A robot's rotating forearm needs a fixed support ahead of its elbow. From the elbow's face, the datum, this support reaches 465 mm forward. The elbow has a 143 mm bore and sixteen M6 threads on a 154 mm circle, in a face 226 mm across. At the front it holds the outer ring of a ball bearing, 165 mm across, lying from 424 to 442 mm; the ring must be free to slide. A shaft seal 170 mm across and 15 mm wide closes the front end. The rotating shaft goes in from the front with its bearing already on. In an emergency stop the bearing presses sideways with 6.3 kN. The gauge that sets the forearm's zero puts a pin into the support's outside: a hole 3 mm across and 2 mm deep, 441 mm from the datum, midway between two of the screws. Dust and splashes outside, low weight wanted. 300 a year.

The elbow's screws have heads that reach out to 164 mm across, and the inside must be wider than that. A 170 mm bore with a 6 mm wall makes a tube 182 mm across. The stop load bends its root with 6.3 kN × 0.433 m = 2730 N m, which is 19 MPa in the tube wall. A356, sand cast round one core and turned at both ends, carries that at low weight.

The elbow's 154 mm screw circle falls inside the bore. The tube therefore has an inward flange, 12 mm thick with a 128 mm mouth, and its screws are tightened from the front with a long key. The outer flange is 228 mm across and spreads the load over the elbow's face. A 142.9 mm spigot centres it.

In front, the bearing seat is 165.02 mm and runs from 417 to 449.5 mm, longer than the ring on both sides, so it can slide. The seal's seat follows it.

The model, in CadQuery:

```python
"""Rear tube."""

import cadquery as cq


def zero_mark(x, z):
    """One of two holes, on both sides of a joint, that take the pins of the mastering gauge when the axis stands at its zero"""
    d, depth = 3, 2
    floor = depth + 0.5
    return (
        cq.Workplane("XZ", origin=(x, 0, z))
        .polyline([(0.5, 0), (0.5, d / 2), (-floor, d / 2), (-floor - 0.3 * d, 0)])
        .close()
        .revolve(360, (0, 0, 0), (1, 0, 0))
    )


CLEAR = {3: 3.4, 4: 4.5, 5: 5.5, 6: 6.6, 8: 9, 10: 11, 12: 13.5}
LEAD_IN = 0.5
PLAY = 0.1
SLIDE = 0.02
WRIST_REDUCER_FLANGE = 142
ROLL_BEARING = (130, 165, 18)
FOREARM_SEAL = (150, 170, 15)
TUBE_CIRCLE = 154
TUBE_R, TUBE_LENGTH, TUBE_WALL, TUBE_FLANGE_R, TUBE_FLANGE, TUBE_LEDGE, TUBE_MOUTH, TUBE_SEAT_LENGTH = 91, 465, 6, 114, 16, 12, 128, 48
TUBE_SEAT = ROLL_BEARING[1] + SLIDE
TUBE_SPIGOT = (WRIST_REDUCER_FLANGE + 1 - PLAY, 4)

# (radius, height, rounding) of each corner
TUBE_ROOT = [(TUBE_FLANGE_R, TUBE_FLANGE, 4), (103, TUBE_FLANGE + 1, 2), (102, TUBE_FLANGE + 9, 4), (TUBE_R, TUBE_FLANGE + 12, 8)]
TUBE_OUTSIDE = [
    (TUBE_FLANGE_R - LEAD_IN, 0),
    (TUBE_FLANGE_R, LEAD_IN),
    *[(r, z) for r, z, _ in TUBE_ROOT],
    (TUBE_R, TUBE_LENGTH - LEAD_IN),
    (TUBE_R - LEAD_IN, TUBE_LENGTH),
]
TUBE_INSIDE = [(TUBE_R - TUBE_WALL, TUBE_LENGTH - TUBE_SEAT_LENGTH - 8), (TUBE_R - TUBE_WALL, TUBE_LEDGE)]
TUBE_SEAL_FLOOR = TUBE_LENGTH - FOREARM_SEAL[2] - LEAD_IN
TUBE_SEATS = [
    (FOREARM_SEAL[1] / 2 + LEAD_IN, TUBE_LENGTH),
    (FOREARM_SEAL[1] / 2, TUBE_LENGTH - LEAD_IN),
    (FOREARM_SEAL[1] / 2, TUBE_SEAL_FLOOR),
    (TUBE_SEAT / 2 + LEAD_IN, TUBE_SEAL_FLOOR),
    (TUBE_SEAT / 2, TUBE_SEAL_FLOOR - LEAD_IN),
    (TUBE_SEAT / 2, TUBE_LENGTH - TUBE_SEAT_LENGTH),
]

spigot_r = TUBE_SPIGOT[0] / 2
tube = (
    cq.Workplane("XZ")
    .polyline(
        [(TUBE_MOUTH / 2, -TUBE_SPIGOT[1]), (spigot_r - LEAD_IN, -TUBE_SPIGOT[1]), (spigot_r, LEAD_IN - TUBE_SPIGOT[1]), (spigot_r, 0)]
        + [*TUBE_OUTSIDE, *TUBE_SEATS, *TUBE_INSIDE, (TUBE_MOUTH / 2, TUBE_LEDGE)]
    )
    .close()
    .revolve(360, (0, 0, 0), (0, 1, 0))
)
for _, height, rounding in TUBE_ROOT:
    tube = tube.edges("%CIRCLE").filter(lambda e: abs(e.Center().z - height) < 0.01).fillet(rounding)

tube_holes = (
    cq.Workplane("XY")
    .polarArray(TUBE_CIRCLE / 2, 180 / 16, 360, 16)
    .circle(CLEAR[6] / 2)
    .extrude(TUBE_LEDGE)
)
tube = tube.cut(tube_holes).cut(zero_mark(TUBE_R, TUBE_LENGTH - 24))

result = tube
```
